The back and both sides of an indoor wall cabinet (IP41, 13.5 kg complete, 3,000 a year) hang on four wall screws at 322 x 440 mm that need 10 mm holes, and a 1.2 mm steel roof and floor close the ends. The cabinet is 400 x 500 mm outside and 160 mm deep from its front frame to the wall, and a 348 x 418 mm equipment plate must pass in from the front. The door's inner face shuts 21.8 mm in front of that frame and carries a 6 mm foam seal, 12 mm wide, which begins 10 mm in from the outer faces, is squeezed to 4 mm and then pushes back with about 10 kPa; its two hinges seat 17.8 mm in from the left side, each with two M4 screws 18 mm apart, 6.5 mm in front of the frame and centred 99 and 401 mm above the underside.

Back and sides are one 1.2 mm sheet of DC01, laser cut and bent, so the only long seams are those of roof and floor, which are welded in. Powder coating follows the welding.

Each front edge has three folds. A 19 mm frame leaves an opening 362 mm wide, so the 348 mm plate passes with 7 mm at each side, but with only 1.7 mm at the hinges, whose M4 nuts and screw ends stand 5.3 mm into the opening from the left collar. A collar then runs 17.8 mm forward, which leaves the 4 mm that the squeezed foam needs, and makes a channel that leads water round the opening. Last, a 9 mm lip turns outward: the bare 1.2 mm edge would cut into the foam. The foam loads it with 10 kPa x 9 mm x 480 mm = 43 N a side.

Collar and lip are cut back at both ends, where those of roof and floor take over. The left collar has four 4.5 mm holes for the hinges. The four wall holes carry 13.5 kg x 9.81 / 4 = 33 N each. Cut edges that a hand meets are brushed to a 0.3 mm radius.

The part in CadQuery (millimetres):

```python
"""Shell. Its front frame lies on y = 0 and the wall toward +y; x = 0 and z = 0 are at mid-width and mid-height."""

import cadquery as cq

WIDTH, HEIGHT, DEPTH = 400, 500, 160
SHEET, BEND_R = 1.2, 1.2
BEND = SHEET + BEND_R
EDGE_BREAK = 0.3
CLEAR_HOLE = {2.9: 3.2, 3: 3.4, 4: 4.5, 5: 5.5}  # by the screw's size
RIM, COLLAR, LIP = 19, 17.8, 9  # rain channel round the opening; its lip squeezes the gasket by a third
WALL_HOLE, WALL_HOLES = 10, (322, 440)  # flat, since laser and brake can't dish them
DOOR_W = 399
DOOR_T = 1.5  # also the radius of its bends
KNUCKLE_D = 7
HINGE_PITCH = 302
HINGE_X, HINGE_Y = -DOOR_W / 2 + DOOR_T + KNUCKLE_D / 2, -8.5
LEAF_REACH = -HINGE_X - WIDTH / 2 + RIM - SHEET  # from the pin to the collar
LEAF_SCREWS = 18
LEAF_SCREW_Y = 2
SIDES = (-1, 1)


def bent(path, t, r):
    """The section of a sheet, t thick, whose middle follows the path, with bends of inside radius r."""
    points = [cq.Vector(*p) for p in path]
    ways = [(b - a).normalized() for a, b in zip(points, points[1:])]
    turns = list(zip(ways[:1] + ways, ways + ways[-1:]))
    mitres = [cq.Vector(-a.y - b.y, a.x + b.x) * (t / 2 / (1 + a.dot(b))) for a, b in turns]
    outline = [p - m for p, m in zip(points, mitres)] + [p + m for p, m in zip(points, mitres)][::-1]
    section = cq.Sketch().polygon([(v.x, v.y) for v in outline + outline[:1]])
    for p, m, (a, b) in list(zip(points, mitres, turns))[1:-1]:
        inward = m if a.cross(b).z > 0 else m * -1
        for corner, radius in ((p + inward, r), (p - inward, r + t)):
            nearest = cq.selectors.NearestToPointSelector(corner.toTuple())
            section = section.reset().vertices(nearest).fillet(radius)
    return section.reset()


CHANNEL = [(SHEET / 2, SHEET / 2), (RIM - SHEET / 2, SHEET / 2), (RIM - SHEET / 2, SHEET / 2 - COLLAR), (RIM - LIP, SHEET / 2 - COLLAR)]


def on_outline(edge):
    """The long edges of the blank's outline, without the collar's ends."""
    center = edge.Center()
    beyond_collar = abs(center.z) > HEIGHT / 2 - RIM + 0.1
    lip_end = abs(abs(center.x) - (WIDTH / 2 - RIM + LIP)) < 0.1
    return edge.Length() > LIP + 0.1 and (beyond_collar or lip_end)


def deburred(sheet):
    """The brush rounds a blank's outline on both sides."""
    return sheet.edges().filter(on_outline).fillet(EDGE_BREAK)


def shell_sheet():
    """Back and both sides in one sheet."""
    right = [(WIDTH / 2 - inward, y) for inward, y in CHANNEL[::-1]] + [(WIDTH / 2 - SHEET / 2, DEPTH - SHEET / 2)]
    section = bent(right + [(-x, y) for x, y in right[::-1]], SHEET, BEND_R)
    shell = cq.Workplane("XY", origin=(0, 0, -HEIGHT / 2)).placeSketch(section).extrude(HEIGHT)

    for sx in SIDES:
        for sz in SIDES:  # collar and lip stop at the opening; the lip ends in a bevelled corner
            x, z = (lambda inward: sx * (WIDTH / 2 - inward)), (lambda inward: sz * (HEIGHT / 2 - inward))
            notch = (
                cq.Workplane("XY")
                .box(BEND, COLLAR + SHEET, RIM)
                .translate((x(RIM - BEND / 2), (SHEET - COLLAR) / 2, z(RIM / 2)))
            )
            bevel = (
                cq.Workplane("XZ", origin=(0, -COLLAR, 0))
                .polyline([(x(RIM - BEND), z(0)), (x(RIM - BEND), z(RIM - LIP)), (x(RIM - LIP), z(RIM - BEND)), (x(RIM - LIP), z(0))])
                .close()
                .extrude(-SHEET)
            )
            shell = shell.cut(notch).cut(bevel)

    wall_holes = (
        cq.Workplane("XZ", origin=(0, DEPTH, 0))
        .rarray(*WALL_HOLES, 2, 2)
        .circle(WALL_HOLE / 2)
        .extrude(SHEET)
    )
    leaf_holes = (
        cq.Workplane("YZ", origin=(HINGE_X + LEAF_REACH, HINGE_Y + LEAF_SCREW_Y, 0))
        .pushPoints([(0, hinge * HINGE_PITCH / 2 + screw * LEAF_SCREWS / 2) for hinge in SIDES for screw in SIDES])
        .circle(CLEAR_HOLE[4] / 2)
        .extrude(SHEET)
    )
    return shell.cut(wall_holes).cut(leaf_holes)


result = (
    deburred(shell_sheet())
    .edges("%CIRCLE")
    .edges(cq.selectors.RadiusNthSelector(-1))
    .fillet(EDGE_BREAK)  # the wall holes
)
```
